Under each rotor of a spraying drone a nozzle hangs below the arm. Design the stalk that holds it and shields its hose. Heights are from the arm's axis, up positive.
- Top: a blind 14 mm bore in the arm's end, closed at +5 mm. The arm's underside is at −16.5 mm. Two M3 screws come in from opposite sides at height 0.
- Hose: 6 mm outside. It arrives level along the arm at height 0, turns down and runs unbroken into the nozzle. The liquid corrodes many metals, so there may be no joint inside the stalk.
- Bottom: the nozzle's socket is 12 mm in bore and 12.5 deep, with its rim at −93 mm. An M3 set screw sits 3 mm below the rim.
- The nozzle weighs about 20 g and must clamp at any heading.
- Splashed and rinsed daily. 1,200 a year.

A 20 g nozzle asks for little strength; the fits and the hose shape this part. It is turned from 6061-T6 bar, 110 mm long, and anodised.

The bore is 8 mm, so a 6 mm hose slides through with 1 mm round it. Outside, 14 mm leaves a 3 mm wall, which gives the two M3 screws at height 0 a usable thread. The top is eased to 13.95 as far as the arm's underside, to enter its seat.

A hose cannot turn down inside a closed tube, so one side is slotted 6.5 wide from the top to 15 mm below the arm's axis. The hose comes in through the slot and bends in the open.

At −93 a shoulder meets the nozzle's rim, and a nose of 11.95 goes 12 mm into the socket. A groove 3.2 wide runs all round the nose under the set screw. The screw can then clamp at any heading and still cannot slip off the end.

CAD program (OpenSCAD, mm):

```openscad
// Drop tube. A dry stalk round the hose, seated in the blind bore in the arm's end, where it is eased by 0.05. The nozzle's set screw goes into the groove at its foot.

$fn = 96;

LEAD_IN = 0.5;
MOUNT_FOOT = -16.5;
DROP_D = 14;
DROP_L = 76.5;
DROP_BORE = 8;  // the hose runs down inside
DROP_TOP = 5;
DROP_SLOT = 6.5;
DROP_SLOT_END = -12;
DROP_NOSE = 12;
DROP_NOSE_L = 12;
DROP_GROOVE = [11, 3.2];  // diameter, width
NOZZLE_SCREW_Z = -3;

DROP_FOOT = MOUNT_FOOT - DROP_L;
DROP_FIT = 0.05;

r = DROP_D / 2;
seat = (DROP_D - DROP_FIT) / 2;
nose = (DROP_NOSE - DROP_FIT) / 2;
bore = DROP_BORE / 2;
end = DROP_FOOT - DROP_NOSE_L;

module profile() {
    difference() {
        polygon([
            [bore, DROP_TOP],
            [seat - LEAD_IN, DROP_TOP],
            [seat, DROP_TOP - LEAD_IN],
            [seat, MOUNT_FOOT],
            [r, MOUNT_FOOT],
            [r, DROP_FOOT],
            [nose, DROP_FOOT],
            [nose, end + LEAD_IN],
            [nose - LEAD_IN, end],
            [bore, end]
        ]);
        translate([DROP_GROOVE[0] / 2, DROP_FOOT + NOZZLE_SCREW_Z - DROP_GROOVE[1] / 2])
            square([r, DROP_GROOVE[1]]);
    }
}

module slot() {
    rotate([90, 0, -90])
        linear_extrude(DROP_D)
            hull()
                for (y = [DROP_SLOT_END, -DROP_SLOT_END])
                    translate([0, y]) circle(d = DROP_SLOT);
}

difference() {
    rotate_extrude() profile();
    slot();
    rotate([90, 0, 0])
        cylinder(r = 1.5, h = DROP_D, center = true);  // tapped M3
}
```
